A 1 W ultraviolet tube in a cleaning robot shines down through a floor grille. This piece sends its upward light down, shields the plastic above, and keeps the tube in place.

1. Datum: the tops of two 4.6 mm posts with 1.7 mm pilot holes, 14 mm to each side of the tube's axis, at the middle of its length.
2. The tube is 5 mm across and 40 mm long; its axis is 1.5 mm above the datum.
3. A loose holder sits at each end, centred 20.5 mm from the middle. It is 5 mm long, 12 mm wide and reaches 8 mm above the datum. Both must be held down.
4. A lamp supply hangs over it, with its underside at 9.5 mm.
5. Years of ultraviolet light must not dull or crack it.
6. One per robot, 50,000 a year.

Ultraviolet light ages plastics, so the piece is metal. Stainless steel 430 stays bright under it, and a 0.4 mm sheet is enough for a part that only presses two small holders down.

It is a hat section, stamped from a flat blank and bent four times with 0.8 mm inside radii. Two screws fix reflector, holders and tube together. The holders end 8 mm above the posts, and a roof of just that height only touches them: bent 0.2 mm too deep, it leaves them 0.2 mm loose. So the roof's underside is 7.7 mm above the flanges' undersides. The flanges start 0.3 mm above the posts, and the screws draw the springy roof down on the holders; bent 0.2 mm too deep, it still has 0.1 mm to press with. At 43 mm long it covers 3.5 mm of each 5 mm holder.

Inside it is 16 mm wide, which leaves 2 mm on each side of the holders. Over the tube there is at least 3.7 mm. Screwed down, the roof rests on the holders with its top at 8.4 mm, 1.1 mm under the lamp supply.

The flanges reach 17.5 mm from the axis and have one 2.5 mm hole each, at 14 mm, over the posts.

The part in OpenSCAD (millimetres):

```openscad
// Reflector.
// A hat section along x, its flanges on z = 0, drawn before the screws spring it.

$fn = 96;
eps = 0.01;

SMALL_CLEAR = 2.5;
SIDES = [1, -1];
LAMP_SCREW = 14;
LAMP_SEAT = 20;
LAMP_TOP = 28;
REFLECTOR_T = 0.4;

REFLECTOR_L = 43;
REFLECTOR_HALF = 8;
REFLECTOR_EDGE = 17.5;
REFLECTOR_BEND = 0.8;
REFLECTOR_GRIP = 0.3;  // the roof is bent so much lower than the holders' tops, and the screws draw it down on them

function arc(c, r, from, to, steps = $fn / 4) =
    [for (i = [0 : steps]) let (a = from + (to - from) * i / steps) c + r * [cos(a), sin(a)]];

module holes(d, at, z0, z1) {
    for (p = at)
        translate([p[0], p[1], z0 - eps])
            cylinder(d = d, h = z1 - z0 + 2 * eps);
}

// One half of the hat section, from the middle of the roof to the flange's edge.
module half_section() {
    t = REFLECTOR_T;
    h = LAMP_TOP - LAMP_SEAT - REFLECTOR_GRIP;
    inner = REFLECTOR_BEND;
    outer = REFLECTOR_BEND + t;
    roof_bend = [REFLECTOR_HALF - inner, h - inner];
    foot_bend = [REFLECTOR_HALF + outer, outer];

    polygon(concat(
        [[0, h]],
        arc(roof_bend, inner, 90, 0),
        arc(foot_bend, outer, 180, 270),
        [[REFLECTOR_EDGE, 0], [REFLECTOR_EDGE, t]],
        arc(foot_bend, inner, 270, 180),
        arc(roof_bend, outer, 0, 90),
        [[0, h + t]]
    ));
}

module reflector() {
    difference() {
        rotate([90, 0, 90])
            linear_extrude(REFLECTOR_L, center = true)
                union() {
                    half_section();
                    mirror([1, 0]) half_section();
                }
        holes(SMALL_CLEAR, [for (s = SIDES) [0, s * LAMP_SCREW]], 0, REFLECTOR_T);
    }
}

reflector();
```
